A steel screw, Tr20×10 with two starts and left-hand thread, racks a circuit breaker of up to 120 kg through 200 mm, and its nut stands on the truck's 3 mm tray floor with the screw's axis 22 above it. Moving takes 800 N, but somebody leaning on the crank puts an estimated 6.7 kN along the screw; at the end of travel a block 44 wide on the screw meets the nut's rear face, from which the floor's four 6.6 mm holes lie 8 and 32 forward, 20 either side of the axis. Neighbours leave 32 to the left of the axis, 34 to the right, 44 forward of the rear face (41 at the floor, where the tray's front wall bends up) and 44 above the floor; the truck meets dust and some condensation, and 1,500 are built a year.

Steel on steel could seize in a screw that meets dust and damp, so the nut is phosphor bronze. It is a plain block, 56 × 40 × 38, sawn from bar, then bored and threaded on the lathe. At 1,500 a year that needs no casting tool.

The 40 mm length holds eight thread turns. With flanks 2.5 deep at a mean diameter of 17.5, they offer π × 17.5 × 2.5 × 8 = 1,100 mm². That means 0.7 MPa while racking and 6 MPa under the 6.7 kN.

The screw pulls 22 above the floor, so it also tips the block with 6.7 × 22 = 147 N m. The four M6 threads are therefore spread 40 × 24. They are 16 deep and pass beside the screw's thread with more than 7 mm of bronze between.

The rear face is left flat as the end stop. The bore's front end is countersunk to 21, to lead the screw in.

CAD program (FreeCAD, mm):

```python
"""Lead nut. Its origin lies on the tray's floor, under the screw's axis, at the nut's front face; x runs to the right, y back to the rear face, z up."""

import math

import FreeCAD as App
import Part
from FreeCAD import Vector

SIDES = (-1, 1)
RIGHT = Vector(1, 0, 0)
DOWN = Vector(0, 0, -1)
SHEET = 3
TRUCK_Z = 29
RACK_LEAD = 10
TRAY_BOTTOM = 4
TRAY_FLOOR = TRAY_BOTTOM + SHEET
SCREW_D = 20
NUT_BORE = 15
NUT_ROOT = 20.5
NUT_Y = 32
NUT_L = 40
NUT_W = 56
NUT_H = 38
NUT_BOLTS = [(s * 20, NUT_Y + y) for s in SIDES for y in (8, 32)]

# The screw's axis: z points back, x to the right
SCREW_AXIS = App.Placement(Vector(0, 0, TRUCK_Z - TRAY_FLOOR), App.Rotation(RIGHT, -90)).toMatrix()


def half_section(points):
    """The half section (r, z) of a piece that is round about z."""
    corners = [Vector(r, 0, z) for r, z in points]
    return Part.makePolygon(corners + corners[:1])


def groove_width(d):
    """Of the trapezoidal thread, where a groove has its floor at this diameter."""
    return RACK_LEAD / 4 - abs(SCREW_D - RACK_LEAD / 4 - d) * math.tan(math.radians(15))


def thread_grooves(floor, rim, width, first, turns):
    """The two left-hand grooves about z, half a lead apart."""
    wide = width + abs(rim - floor) * math.tan(math.radians(15))
    path = Part.Wire(Part.makeLongHelix(RACK_LEAD, turns * RACK_LEAD, floor / 2, 0, True).Edges)
    profile = half_section([(floor / 2, -width / 2), (rim / 2, -wide / 2), (rim / 2, wide / 2), (floor / 2, width / 2)])
    groove = path.makePipeShell([profile], True, True)
    return [groove.translated(Vector(0, 0, first + k * RACK_LEAD / 2)) for k in range(2)]


def lead_nut_blank():
    block = Part.makeBox(NUT_W, NUT_L, NUT_H, Vector(-NUT_W / 2, 0, 0))
    bore = Part.makeCylinder(NUT_BORE / 2, NUT_L, Vector(0, 0, NUT_L), DOWN)
    sink_radius = NUT_ROOT / 2 + 0.25
    sink_depth = sink_radius - NUT_BORE / 2  # 90 degrees
    sink = Part.makeCone(NUT_BORE / 2, sink_radius, sink_depth, Vector(0, 0, sink_depth), DOWN)
    holes = [piece.transformed(SCREW_AXIS) for piece in (bore, sink)]
    holes += [Part.makeCylinder(6 / 2, 16, Vector(x, y - NUT_Y, 0)) for x, y in NUT_BOLTS]
    return block.cut(holes)


nut = lead_nut_blank()
for groove in thread_grooves(NUT_ROOT, NUT_BORE - 0.6, groove_width(NUT_ROOT), -1.25 * RACK_LEAD, round(NUT_L / RACK_LEAD) + 2):
    nut = nut.cut(groove.transformed(SCREW_AXIS))

result = nut
Part.show(result)
```
